Under the nose of a crop spraying drone the front frame's underside is open to spray and stubble, and a cover has to close the gap from there to the face cover. The datum is midway between two M3 threads in that underside, which lie 103 mm either side of centre; the surface falls 8° toward the nose. Four M5 screw heads, 8.5 mm across, stand out 29 mm further forward, at 40 and 100 mm either side.

The face cover's edge is 127.6 mm ahead of the datum, and the hood's lower rim 26.4 mm above it. Leg sockets and lamp cables need the space more than 125 mm from centre, up to 80 mm ahead. It carries no load, but sees sun, chemicals and hosing. Plan for 20,000 a year.

This is a light shell, so it is moulded in ASA, which stands weather, with a 2.5 mm wall.

Its rear part is a keel that lies flat against the frame's underside, at the same 8°. Two M3 screws hold it there through 3.8 mm holes. Four 11 mm cuts let the M5 heads stand through, with 0.9 to 1.25 mm round each, so the shell can lie flat and the frame's bolts can be reached with it in place. The inner two are closed holes; the outer two break out through the keel's edge, which passes 3 mm from their centres, and are open notches.

Beyond 122 mm from centre the shell is cut away, back from about 82 mm ahead of the datum, for the leg sockets and lamp cables. In front of that it widens to the full nose.

The front edge and the upper rim each stop 0.3 mm short of their neighbours, so the covers don't press on each other. With its 1° of draft the front gap grows to 0.9 mm at the underside. Two blisters, about 33 × 47 mm at the root, stand down from the underside near the front. With both screws at the rear, the front edge relies on the shell's own stiffness.

CAD program (build123d, mm):

```python
"""Nose belly cover, drawn in the aircraft's frame: +x is the nose, z up. The brief's datum lies at (310.4, 0, 579.6)."""

from math import copysign, cos, radians, sin, tan
from build123d import *

DRAFT = 1
LEAN = 8  # degrees by which the front frame's underside falls toward the nose
FRONT_AT, REAR_AT = (303, 0, 620), (-305, 0, 459)  # middles of the cross frames
FRAME_H = 39
FRAME_BOLTS = {"front": [(42, 100), (-22, 40), (42, 40)], "rear": [(-22, 60), (42, 25)]}
SKIN = 2.5
BLEND = 6
NOSE_Y = 222
FACE_X = 438
NOSE_SPACER = 110
AERIAL_AT = (450, 135, 597)
CHIN_AT = (468, 0, 572)
MODULE_AT, MODULE_SCREWS = (13, 150), [(0, -47), (0, 47)]
FRAME = {"front": Location(FRONT_AT, (0, LEAN, 0)), "rear": Location(REAR_AT, (0, LEAN, 0)) * Rot(0, 0, 180)}
FLIP = Rot(180, 0, 0)
SIDE = Plane.XZ.location
Z = Vector(0, 0, 1)


def at(frame, *p):
    return (frame * Pos(*p)).position


def way(frame, v):
    return at(frame, *v) - frame.position


def rect(x0, x1, y0, y1):
    return [(x0, y0), (x1, y0), (x1, y1), (x0, y1)]


def paired(points):
    """The points, then their images across y = 0 in reverse."""
    return [*points, *((p[0], -p[1], *p[2:]) for p in reversed(points) if p[1])]


def rounded(points, radii, close=True):
    """A polyline with an arc in each corner that has a radius."""
    stops = []
    for k, (p, r) in enumerate(zip(points, radii)):
        a, b = (points[k - 1] - p).normalized(), (points[(k + 1) % len(points)] - p).normalized()
        half = radians(a.get_angle(b)) / 2
        stops.append([p + a * (r / tan(half)), p + (a + b).normalized() * (r / sin(half) - r), p + b * (r / tan(half))] if r else [p])
    edges = []
    for k, stop in enumerate(stops):
        if len(stop) > 1:
            edges.append(Edge.make_three_point_arc(*stop))
        if close or k + 1 < len(stops):
            edges.append(Edge.make_line(stop[-1], stops[(k + 1) % len(stops)][0]))
    return Wire(edges)


def sketch(points, z=0, r=0, inset=0):
    """A closed outline of corners (x, y) or (x, y, radius), moved inward by inset."""
    spots = [Vector(p[0], p[1], z) for p in points]
    turn = copysign(1, sum(a.cross(b).Z for a, b in zip(spots, spots[1:] + spots[:1])))
    moved, radii = [], []
    for k, p in enumerate(spots):
        a, b = (p - spots[k - 1]).normalized(), (spots[(k + 1) % len(spots)] - p).normalized()
        moved.append(p + Z.cross(a + b) * (turn * inset / (1 + a.dot(b))))
        radius = points[k][2] if len(points[k]) > 2 else r
        radii.append(radius and max(radius - inset * copysign(1, turn * a.cross(b).Z), 0.3))
    return rounded(moved, radii)


def pad(points, z0, z1, r=0, draft=DRAFT, inset=0):
    """An outline at z0, extruded to z1 and narrowing on the way by its draft."""
    if not draft:
        return Solid.extrude(Face(sketch(points, z0, r, inset)), (0, 0, z1 - z0))
    return Solid.make_loft([sketch(points, z0, r, inset), sketch(points, z1, r, inset + abs(z1 - z0) * tan(radians(draft)))], True)


def block(x0, x1, y0, y1, z0, z1, r=0):
    return pad(rect(x0, x1, y0, y1), z0, z1, r, 0)


def turned(profile):
    """A profile of corners (radius, z) revolved about z."""
    return Solid.revolve(Face(SIDE * sketch(profile)), 360, Axis.Z)


def boss(d, z0, z1, centre=(0, 0), draft=DRAFT):
    return Pos(*centre) * turned([(0, z0), (d / 2, z0), (d / 2 - abs(z1 - z0) * tan(radians(draft)), z1), (0, z1)])


def rod(d, z0, z1, centre=(0, 0)):
    return boss(d, z0, z1, centre, 0)


def faceted(facets, wall=0, blend=0, sides=(1, -1)):
    """A block trimmed by facets (point, outward normal) and by their images on the right side; wall moves them all inward, blend rounds the outside's creases."""
    solid = Solid.make_box(2400, 2400, 2400, Plane((-1200, -1200, -1200)))
    for (x, y, z), (a, b, c) in facets:
        for side in sides if b else (1,):
            normal = Vector(a, side * b, c).normalized()
            solid = solid.split(Plane(Vector(x, side * y, z) - normal * (blend or wall), z_dir=normal), Keep.BOTTOM)
    return solid.offset_3d([], blend - wall) if blend else solid


def cut(*solids):
    for solid in solids:
        add(solid, mode=Mode.SUBTRACT)


def keep(solid):
    add(solid, mode=Mode.INTERSECT)


NOSE_TOP = tuple(at(FRAME["front"], 0, 0, FRAME_H + NOSE_SPACER + SKIN)), tuple(way(FRAME["front"], Z))
UNDERSIDE = (0.03, 0, -1)
NOSE_FACETS = [((350, NOSE_Y, 726), (0, 1, 0.03)), ((388, NOSE_Y, 726), (0.44, 0.9, 0.03)), (NOSE_TOP[0], (NOSE_TOP[1][0], 0, NOSE_TOP[1][2])), ((350, NOSE_Y, 726), (0, 0.68, 0.73)),
               ((385, 0, 760), (0.52, 0, 0.85)), ((381, NOSE_Y, 724), (0.5, 0.56, 0.66)), ((468, 182, 689), (0.83, 0.5, -0.18)), ((503, 0, 690), (1, 0, -0.1)),
               ((AERIAL_AT[0], 0, AERIAL_AT[2]), UNDERSIDE), ((281, 0, 772), (-0.77, 0, 0.64)), ((217, 0, 690), (-1, 0, 0.03))]
SNOUT_FACETS = [((501, 0, 725), (0.03, 0, 1)), ((501, 0, 725), (0.77, 0, 0.64)), ((550, 0, 666), (0.91, 0, -0.42)), ((550, 48, 666), (0.82, 0.52, -0.26)),
                ((550, 48, 666), (0.8, 0.36, 0.44)), ((501, 128, 691), (0.3, 0.62, 0.72)), ((490, 140, 650), (0.3, 1, 0)), (CHIN_AT, UNDERSIDE), ((508, 67, 574), (0.1, 0.5, -0.86)),
                ((420, 0, 0), (-1, 0, 0))]
HOOD_RIM = 606
BELLY_SCREWS = [FRAME["front"] * FLIP * Pos(x, y, FRAME_H + SKIN) for x, y in paired([(MODULE_AT[0], MODULE_AT[1] + MODULE_SCREWS[0][1])])]
KEEL_FACETS = [*SNOUT_FACETS[:-1], ((280, 0, 0), (-1, 0, 0)), (tuple(BELLY_SCREWS[0].position), (-sin(radians(LEAN)), 0, -cos(radians(LEAN))))]
BELLY_RIM = HOOD_RIM - 0.3


def belly_body(wall):
    """The chin runs back under the frame as a keel, between two bumpers."""
    return faceted(NOSE_FACETS, wall, BLEND).fuse(faceted(KEEL_FACETS, wall, BLEND), *(pad(rect(396, 432, side * 42, side * 92), 595, 548 + wall, 4, 4, wall) for side in (1, -1))).clean()


def belly_reliefs():
    """What is left free for the frame, the leg sockets and the lamps' cables."""
    return [FRAME["front"] * block(-150, 52, -300, 300, -FRAME_H, 200), *(pad(rect(200, 392, side * 122, side * 300), 620, 540, 8) for side in (1, -1))]


with BuildPart() as part:
    add(belly_body(0))
    keep(pad(rect(302, FACE_X - 0.3, -300, 300), BELLY_RIM, 540))
    cut(belly_body(SKIN), *belly_reliefs(), *(Pos(p.position) * rod(3.8, -2, 4) for p in BELLY_SCREWS))
    cut(*(Pos(at(FRAME["front"], x, y, -FRAME_H)) * rod(11, -5, 2) for x, y in paired(FRAME_BOLTS["front"][::2])))

result = part.part
```
